- The turning body of a two-sided bicycle pedal, with the same fittings on both faces, half a turn apart.
- Datum: spindle axis and cleat centre; the crank is inboard.
- Bores: lip seal 16 x 4 mm from 32.2 mm and bush 12 x 10 mm from 28 mm inboard; needle cup 11 x 9 mm from 2.5 mm and ball bearing 13 x 4 mm from 12 mm outboard, held by an M14 x 1 ring. A soft cap closes the end. At the crank end the 16 mm bore runs on to a mouth 37.2 mm inboard, where the 16.4 mm lip of a rubber dust seal on the spindle presses in, 2.2 mm deep.
- Each face: a steel hook on seats 9.5 mm up, with M4 screws 17 mm either side and 11 mm forward.
- A jaw 32.4 mm wide swings 13° on a 3.9 mm pin, 17 mm back and 3.7 mm up. The pin is 45 mm long, with an M5 thread at its inboard end. The jaw needs a stop each way.
- Two spring legs push forward on the body 8 mm behind the axis.
- Loads: 1,500 N down, 400 N up at hook or jaw. Mud, hosing.
- 60,000 a year.

So many seats, lugs and stops in one piece, 60,000 times a year, call for die casting: aluminium A380, tumbled, machined and painted. The die parts through the spindle's axis, and walls have 2° of draft. Two slides core the bore.

The bush and lip-seal seats are bored from the crank end and the bearing seats from the other, so each shoulder faces its own part. The needle seat is 10.975 mm, to grip the 11 mm cup. Walls are 2.3 mm round the lip seal and 2.6 mm round the ball bearing.

On each face, two pads rise to 10.7 mm and carry the hook's seats, with the slim tube bare between them so that mud can leave. Two lugs hold the jaw's pin. The inboard one is tapped M5 and countersunk; the outboard one has a blind hole, so nothing opens outward. Ledges inside the lugs stop the jaw shut, and walls on the opposite face's pads stop it open and take the spring legs.

The model, in CadQuery:

```python
"""Body."""

import cadquery as cq
from math import copysign, cos, radians, tan

SIDES = [0, 180]  # the upper and the lower binding
TIP_D = 5
LIP_SEAL_D, LIP_SEAL_X, LIP_SEAL_L = 16, -32.2, 4
BUSH_D, BUSH_X, BUSH_L = 12, -28, 10  # wrapped bush, ISO 3547
NEEDLE_D = 11
NEEDLE_X = 2.5
NEEDLE_SEAT_D = NEEDLE_D - 0.025  # R6, the seat of a drawn cup in aluminium
BEARING_D = 13
BEARING_X = 12
RING_D = 14
RING_TAP_X = 15.5
CAP_SEAT_D = 16.2
CAP_X = 25
CAP_BORE = 14.2
CATCH_D = 15.4
CATCH_X = 20.5
CATCH_L = 2.1
DRAFT = 2
MOUTH_X, SEAL_FLOOR = -37.2, LIP_SEAL_X + LIP_SEAL_L
MOUTH_D, BUSH_MOUTH_D, NEEDLE_MOUTH_D = 16.7, 12.9, 11.5  # lead-ins of 30 degrees
PAD_Z, SEAT_Z, FLANK_Z = 10.7, 9.5, 6.7
SCREW_X, SCREW_Y = 17, 11
PIVOT_Y, PIVOT_Z = -17, 3.7
LUG_X, LUG_W, LUG_Z, CHEEK_X, CHEEK_DRAFT, CHEEK_DROOP = 16.6, 3.5, 8.3, 24, 8, 11
BOSS_X, LEG_WALL_Y, HEEL_WALL_Y = 13.8, 8, 14.8  # walls for the springs' legs and the jaw's heels
EAR_ROOM_R, LEDGE_Z = 4.7, 3  # ledges for the jaw's toes
BARREL = [(MOUTH_X, 0, 0), (MOUTH_X, 10.3, 0.5), (-17.2, 10.3, 0.5), (-17.2, 0, 0)]
TUBE = [(-35, 0, 0), (-35, 7.3, 0), (-6, 7.3, 20), (4, 7.8, 1.5), (5.5, 9.1, 2), (22, 9.1, 0), (22, 0, 0)]
FLANK = [(-34.2, -7.3, 4.2), (-17, -7.3, 0), (-17, 7.3, 0), (-34.2, 7.3, 4.2)]
BOSS = [(8.4, LEG_WALL_Y, 1.5), (BOSS_X, LEG_WALL_Y, 0), (BOSS_X, HEEL_WALL_Y, 1.2), (17.2, HEEL_WALL_Y, 0),
        (17.2, 17, 1), (22.2, 16, 4), (23.8, 10, 3)]
INNER_PAD = [(-x, y, r) for x, y, r in BOSS] + [(-28, 4.9, 5), (-31.8, 4.9, 1.2), (-31.8, -4.9, 1.5),
                                                (-16.7, -4.9, 1.2), (-16.4, -1, 4), (-7.6, 3.6, 2)]
OUTER_PAD = BOSS + [(29.8, 2.3, 2), (26.4, -4.5, 8), (25.6, -9, 2), (17.6, -9, 1.2), (17.3, -6, 2),
                    (14, -1, 12), (7.4, 2.4, 1.5)]
SEAT = [(10.9, 22, 0), (10.9, 3.9, 1.5), (16.6, 2.4, 2.8), (26, 11.8, 0), (26, 22, 0)]
LEDGE = [(BOSS_X, 0, 0), (BOSS_X, -12.2, 0.5), (18, -12.2, 0), (18, 0, 0)]
LUG = [(-21.9, LUG_Z, 4.5), (-21.9, -1.8, 4.6), (0, -1.8, 0)]
CHEEK = [(12, 4.2, 0), (-4.4, 4.2, 4.2), (-4.4, -4.8, 4.6), (12, -4.8, 0)]  # about the pivot
CORED = [(BUSH_X + BUSH_L, 5.4, 0), (NEEDLE_X, 4.6, 0)]  # the bore between the bearings
HOOK_T = 2.2
FOOT_Z = SEAT_Z + HOOK_T
FEET = [(x, SCREW_Y, FOOT_Z) for x in (-SCREW_X, SCREW_X)]
SCREW_D = 4
SCREW_PITCH = 0.7
TAP_DEPTH = 6.9
DRILL_DEPTH = 8
HEAD_RIM = 0.3
JAW_X = 16.2
PIN_HOLE = 4
PIN_X = -23.9
PIN_L = 45
PIN_HEAD_D = 6.2
PIN_NECK_D = 5.1
PIN_NECK_L = 1.6
PIN_SINK_D = PIN_HEAD_D + 2 * (HEAD_RIM + PIN_X + CHEEK_X)
PIN_HOLE_L = PIN_L + 0.2  # the head seats before the tip reaches the drill's point


def rounded(corners, inset=0.0, plane="XY"):
    """An outline with rounded corners, its sides moved inwards by the inset."""
    points = [cq.Vector(x, y, 0) for x, y, _ in corners]
    area = sum(points[i - 1].cross(points[i]).z for i in range(len(points)))
    up = cq.Vector(0, 0, copysign(1, area))
    bends = []
    for i, (_, _, radius) in enumerate(corners):
        u = (points[i] - points[i - 1]).normalized()
        v = (points[(i + 1) % len(points)] - points[i]).normalized()
        corner = points[i] + up.cross(u + v) * (inset / (1 + u.dot(v)))
        if radius:
            radius -= copysign(inset, u.cross(v).dot(up))
        half_turn = u.getAngle(v) / 2
        reach = radius * tan(half_turn)
        middle = corner + (v - u).normalized() * (radius / cos(half_turn) - radius)
        bends.append((radius, corner - u * reach, middle, corner + v * reach))
    path = cq.Workplane(plane).moveTo(bends[-1][3].x, bends[-1][3].y)
    for radius, start, middle, end in bends:
        path = path.lineTo(start.x, start.y)
        if radius:
            path = path.threePointArc((middle.x, middle.y), (end.x, end.y))
    return path.wire()


def turned(corners, angle=360):
    """An outline revolved about the x axis."""
    return rounded(corners).revolve(angle, (0, 0, 0), (1, 0, 0))


def drafted(corners, height, edge=0.0, angle=DRAFT):
    """A block with draft and a rounded top edge."""
    foot = rounded(corners).val()
    top = rounded(corners, height * tan(radians(angle))).val().translate(cq.Vector(0, 0, height))
    block = cq.Workplane(obj=cq.Solid.makeLoft([foot, top], True))
    if edge:
        block = block.faces(">Z").edges().fillet(edge)
    return block


def slab(start, end, angle):
    """The space between two walls across x, with draft from the XY plane."""
    z = 20
    lean = z * tan(radians(angle))
    return (
        cq.Workplane("XZ")
        .polyline([(start - lean, -z), (end + lean, -z), (end - lean, z), (start + lean, z)])
        .close()
        .extrude(40, both=True)
    )


def blended(body, feature, blend, towards):
    """A feature joined to a body, with a blend along the seam that lies farthest in a direction."""
    joined = body.union(feature)
    old = cq.Compound.makeCompound(body.edges().vals() + feature.edges().vals())
    seam = joined.edges().filter(
        lambda e: cq.Vertex.makeVertex(*e.positionAt(0.5).toTuple()).distance(old) > 0.001
    )
    return seam.sort(lambda e: e.positionAt(0.5).dot(cq.Vector(*towards)))[-1].fillet(blend)


def cheek(droop, taper, edge):
    """The swelling on the outside of a lug, round the pivot pin's end."""
    root = cq.Plane((LUG_X + 2, PIVOT_Y, PIVOT_Z), (0, 1, 0), (1, 0, -tan(radians(droop))))
    swelling = cq.Workplane(obj=drafted(CHEEK, 7.5, angle=taper).val().moved(cq.Location(root)))
    beyond = cq.Workplane(cq.Plane((CHEEK_X, PIVOT_Y, 0), normal=(1, -0.05, 0.04))).rect(80, 80).extrude(10)
    return swelling.cut(beyond).faces(">X").edges().fillet(edge)


def lug(root_z):
    """The arm that carries one end of a pivot pin, with a ledge inside."""
    return (
        rounded([(0, root_z, 0), *LUG], plane="YZ")
        .extrude(LUG_W + 2)
        .translate((LUG_X - 1, 0, 0))
        .intersect(slab(LUG_X, LUG_X + LUG_W, DRAFT))
        .faces(">X")
        .edges()
        .fillet(0.3)
        .union(drafted(LEDGE, LEDGE_Z))
    )


def ear_room():
    """The room between the lugs in which the upper jaw's ears turn."""
    return (
        cq.Workplane("YZ")
        .center(PIVOT_Y, PIVOT_Z)
        .circle(EAR_ROOM_R)
        .extrude(LUG_X + 2, both=True)
        .intersect(slab(-LUG_X, LUG_X, -DRAFT))
    )


def body_outside():
    """The casting without bore and holes."""
    half = turned(TUBE, 180)
    for feature, blend in ((drafted(INNER_PAD, PAD_Z, 0.5), 1.2), (drafted(OUTER_PAD, PAD_Z, 0.5), 0.9),
                           (cheek(CHEEK_DROOP, CHEEK_DRAFT, 0.9), 1.5)):
        half = blended(half, feature, blend, (0, 0, 1))
    half = half.union(drafted(FLANK, PAD_Z - FLANK_Z - 0.3, angle=40).translate((0, 0, FLANK_Z)))
    seat = rounded(SEAT).extrude(HOOK_T).translate((0, 0, SEAT_Z))
    half = half.cut(seat).cut(seat.mirror("YZ"))
    half = half.union(lug(LUG_Z)).union(lug(SEAT_Z).mirror("YZ"))  # the lugs' own roots have no blends

    outside = turned(BARREL)
    for side in SIDES:
        swelling = cheek(0, DRAFT, 0.5).mirror("YZ").rotate((0, 0, 0), (1, 0, 0), side)
        outside = blended(outside, swelling, 1, (-1, 0, 0))
    outside = outside.union(half).union(half.rotate((0, 0, 0), (1, 0, 0), 180))
    for side in SIDES:
        outside = outside.cut(ear_room().rotate((0, 0, 0), (1, 0, 0), side))
    return outside


def drilled(d, depth):
    """A hole along x with the point of a 118 degree drill."""
    return turned([(0, 0, 0), (0, d / 2, 0), (depth, d / 2, 0), (depth + d / 2 / tan(radians(59)), 0, 0)])


def countersunk(d, sink_d, depth):
    """A hole along x with a 90 degree countersink, open towards -x."""
    return turned([(-depth, 0, 0), (-depth, sink_d / 2, 0), (0, sink_d / 2, 0), ((sink_d - d) / 2, d / 2, 0),
                   (depth, d / 2, 0), (depth, 0, 0)])


body = body_outside().cut(turned([(BUSH_X + BUSH_L, 0, 0), *CORED, (NEEDLE_X, 0, 0)]))
for d, start, end in ((LIP_SEAL_D, MOUTH_X, SEAL_FLOOR), (BUSH_D, MOUTH_X, BUSH_X + BUSH_L),
                      (NEEDLE_SEAT_D, NEEDLE_X, CAP_X), (BEARING_D, BEARING_X, CAP_X),
                      (RING_D, RING_TAP_X, CAP_X), (CATCH_D, CATCH_X, CATCH_X + CATCH_L),
                      (CAP_BORE, CATCH_X, CAP_X), (CAP_SEAT_D, CAP_X, CAP_X + 6)):
    body = body.cut(cq.Workplane("YZ", origin=(start, 0, 0)).circle(d / 2).extrude(end - start))
for d, mouth_d, x, inwards in ((LIP_SEAL_D, MOUTH_D, MOUTH_X, 1), (BUSH_D, BUSH_MOUTH_D, SEAL_FLOOR, 1),
                               (NEEDLE_SEAT_D, NEEDLE_MOUTH_D, BEARING_X, -1)):
    lead_in = cq.Solid.makeCone(mouth_d / 2, d / 2, (mouth_d - d) / 2 / tan(radians(30)),
                                cq.Vector(x, 0, 0), cq.Vector(inwards, 0, 0))
    body = body.cut(cq.Workplane(obj=lead_in))

holes = []
for x, y, z in FEET:
    seat_point = (x, y, z - HOOK_T)
    holes.append(drilled(SCREW_D - SCREW_PITCH, DRILL_DEPTH).rotate((0, 0, 0), (0, 1, 0), 90).translate(seat_point))
    holes.append(cq.Workplane("XY").cylinder(2 * TAP_DEPTH, SCREW_D / 2).translate(seat_point))
holes.append(drilled(PIN_HOLE, PIN_HOLE_L).translate((PIN_X, PIVOT_Y, PIVOT_Z)))
holes.append(drilled(PIN_NECK_D, PIN_NECK_L).translate((PIN_X, PIVOT_Y, PIVOT_Z)))
holes.append(countersunk(TIP_D, PIN_SINK_D, CHEEK_X - JAW_X).translate((-CHEEK_X, PIVOT_Y, PIVOT_Z)))
for side in SIDES:
    for hole in holes:
        body = body.cut(hole.rotate((0, 0, 0), (1, 0, 0), side))

result = body
```
